Inside the thin cup of a strain wave gear, this part spreads the load of eight M8 × 25 cap screws over the cup's boss and centres the cup on the output flange. From the face that presses on the boss, the boss is 3 mm thick and 52 mm across, with a 26 mm bore; the flange follows with the same bore. Pins stand 2.5 mm out of the flange towards the boss, and centring must begin before they enter it. The screws lie on a 39 mm circle, pull 23 kN each and need about 15 mm of thread in the flange. Their heads are 13 mm wide and 8 mm high. On the other side, the input hub spins 18 mm from the clamping face. The cup's diaphragm, just outside the boss, flexes all the time. Grease surrounds the part. Make 3,000 a year.

Screw length and hub set the thickness. At 7 mm, the 25 mm screws have 25 - 7 - 3 = 15 mm left for the flange, and their heads stop 3 mm short of the hub.

The spigot is 25.99 mm and ground, 0.01 mm under the bores. It rises 6.5 mm, through the boss and 3.5 mm into the flange. Its end is thus already 1 mm inside the flange's bore when the 2.5 mm pins reach the boss.

The ring is 55 mm across, but its clamping edge is rounded by 1.5 mm, so flat contact ends at 52 mm with the boss. A sharp edge further out would notch the flexing diaphragm. Under each head the pressure is about 23,100 / 51 = 450 MPa, which C45 bears without hardening. The ring is turned from bar, then drilled and countersunk on both sides.

The model, in build123d:

```python
"""Clamp ring. Spreads the screws' load on the cup's boss, and centres the cup in the output ring. Origin: its clamping face."""

from build123d import *

EDGE = 0.5  # chamfer of outer edges and lead-ins
PILOT_PLAY, PILOT_ROOT_R = 0.01, 0.3  # the ground spigot's play in the ground bores of boss and flange, and the radius at its root
OUTPUT_BORE = 26  # H7
CUP_PCD, CUP_SCREWS, CUP_THREAD = 39, 8, 8
CUP_HOLE_D = 8.4
CUP_SCREW_ANGLE = 180 / CUP_SCREWS
BOSS_D = 52
CLAMP_T, CLAMP_R = 7, 1.5
CLAMP_BORE, CLAMP_SPIGOT_H = 20, 6.5
MOUTH = 0.3  # countersink at the mouth of a hole, a side
UNDER_HEAD = {4: 4.8, 8: 9.4}  # countersinks that clear the fillet under an ISO 4762 head


def section(*corners):
    """Half section of a turned piece, from corners (diameter, z), or (diameter, z, chamfer), or (diameter, z, -radius)."""
    with BuildSketch(Plane.XZ) as sketch:
        Polygon(*[(d / 2, z) for d, z, *_ in corners], align=None)
        for d, z, *edge in corners:
            if edge:
                corner = sketch.vertices().sort_by_distance((d / 2, z, 0))[0]
                chamfer(corner, edge[0]) if edge[0] > 0 else fillet(corner, -edge[0])
    return sketch.sketch


def underside(z):
    return Plane((0, 0, z), x_dir=(1, 0, 0), z_dir=(0, 0, -1))


spigot = OUTPUT_BORE - PILOT_PLAY
with BuildPart() as ring:
    revolve(section(
        (CLAMP_BORE, -CLAMP_T, EDGE), (BOSS_D + 2 * CLAMP_R, -CLAMP_T, EDGE), (BOSS_D + 2 * CLAMP_R, 0, -CLAMP_R), (spigot, 0, -PILOT_ROOT_R),
        (spigot, CLAMP_SPIGOT_H, EDGE), (CLAMP_BORE, CLAMP_SPIGOT_H, EDGE)), Axis.Z)
    with PolarLocations(CUP_PCD / 2, CUP_SCREWS, CUP_SCREW_ANGLE):
        CounterSinkHole(CUP_HOLE_D / 2, CUP_HOLE_D / 2 + MOUTH, CLAMP_T, 90)
    with Locations(underside(-CLAMP_T)), PolarLocations(CUP_PCD / 2, CUP_SCREWS, CUP_SCREW_ANGLE):
        CounterSinkHole(CUP_HOLE_D / 2, UNDER_HEAD[CUP_THREAD] / 2, CLAMP_T / 2, 90)

result = ring.part
```
